Four control surfaces on each drone need a lever that a pushrod can pull: 600 a year, all alike.

Take the hinge axis as the datum, x aft and y up. The surface is a hollow wedge with a round nose of 7.3 mm radius about the axis; behind it both sides close at 6.4°. A slot 3.2 mm wide is cut in from the front to 10 mm behind the axis, and the lever goes there. A 3 mm hinge rod, ground 0.03 mm under size, runs through it.

The pushrod works below the surface. Its pin, nominally 2 mm and ground in the same way, must be 18 mm from the axis, 2.0 mm aft and 17.9 mm down. The clevis has 4.6 mm between its cheeks. A servo arm of the same length drives it with 2 N·m at most, so 111 N in the rod at neutral. Both arms swing up to 28° while the rod stays parallel to itself, and there it carries 126 N. Play shows up as flutter. Rain and sun.

Two accurate holes and a flat outline call for a plate. I rout it from 3 mm phenolic laminate, which glues well in the 3.2 mm slot, doesn't corrode and leaves the clevis 0.8 mm free on each side. Both holes are reamed, 3 mm and 2 mm, because play here goes straight into the surface.

The head is round, of 7.0 mm radius, so it stays 0.3 mm inside the wedge's nose and can't rub as the surface turns. It reaches back 9.9 mm to the slot's end for the longest glue line.

Below the surface the blade tapers toward the pin. At the skin the relief in its front corner leaves it about 8.6 mm wide. With the trailing edge 28° up, 126 N passes 11.2 mm from the middle of that section: 1,410 N·mm over 37 mm³ is 38 MPa, and the force along the blade adds 2 MPa. The end is a 6 mm disc, with 2 mm of material round the pin, but 1.8 mm low at the back, where a second relief nicks it. Bearing there is 126/(2 × 3) = 21 MPa.

The model, in build123d:

```python
"""Control horn."""

import math
from build123d import *

FIT = 0.1  # glue line a side in slots and seats
PLATE = 3
RELIEF = 1.6
FOIL = {1: ((0, 0), (0, 0.05), (0.17, 0.112), (0.44, 0.0952), (0.66, 0.0578), (1, 0)), -1: ((0, 0), (0, -0.028), (0.07, -0.044), (0.2, -0.044), (0.32, -0.0374), (1, 0))}
SKIN = 0.8
FLAP_CHORD = 58
HINGE_ROD = 3
HORN_ROOT = 10
ARM = 18
LINK_PIN = 2


def rounded(corners, radius):
    """A polygon with rounded corners."""
    face = Face(Wire.make_polygon(corners))
    face = face if face.normal_at().Z > 0 else Face(Wire.make_polygon(corners[::-1]))
    return face.fillet_2d(radius, face.vertices()) if radius else face


def disc(d, x=0.0, y=0.0):
    return Face(Wire.make_circle(d / 2, Plane((x, y, 0))))


WEDGE = (math.atan(FOIL[1][4][1] / (1 - FOIL[1][4][0])) - math.atan(FOIL[-1][4][1] / (1 - FOIL[-1][4][0]))) / 2
FLAP_NOSE = round(FLAP_CHORD * math.sin(WEDGE) + SKIN, 1)


def reliefs(face, size):
    """A round relief in each sharp inside corner: the cutter turns in it, and a square tab seats."""
    discs = []
    for wire in face.wires():
        edges = wire.order_edges()
        for before, after in zip(edges, edges[1:] + edges[:1]):
            corner, inward = after.position_at(0), after.tangent_at(0) - before.tangent_at(1)
            if inward.length > 0.8 and not face.is_inside(corner + inward.normalized() * 0.05):
                discs.append(disc(size, *tuple(corner + inward.normalized() * (size / 2 - 0.05))[:2]))
    return discs


def plate(thick, outline, *cutouts, relief=RELIEF):
    """A flat piece about its middle plane. The outline may be several faces that overlap."""
    with BuildPart() as part:
        with BuildSketch() as sketch:
            add(outline)
            for cutout in cutouts:
                add(cutout, mode=Mode.SUBTRACT)
            for corner in reliefs(sketch.face(), relief):
                add(corner, mode=Mode.SUBTRACT)
        extrude(amount=thick / 2, both=True)
    return part.part


def rod_hole(glue=FIT):
    """For the hinge rod. The horn turns on it and is reamed to its nominal size, so it's called with no glue line."""
    return disc(HINGE_ROD + glue)


HORN_PIN = (ARM * math.sin(WEDGE), -ARM * math.cos(WEDGE))

(x, y), rear = HORN_PIN, HORN_ROOT - FIT
high = FLAP_NOSE - 0.3
blade = rounded([(0, high), (rear, high - rear * math.tan(WEDGE)), (rear, -FLAP_NOSE), (x + 2.9, y - 0.8), (x - 2.9, y + 0.7), (1.2, -high + 1)], 0)

result = plate(PLATE, [disc(2 * high), blade, disc(6, x, y)], rod_hole(0), disc(LINK_PIN, x, y))
```
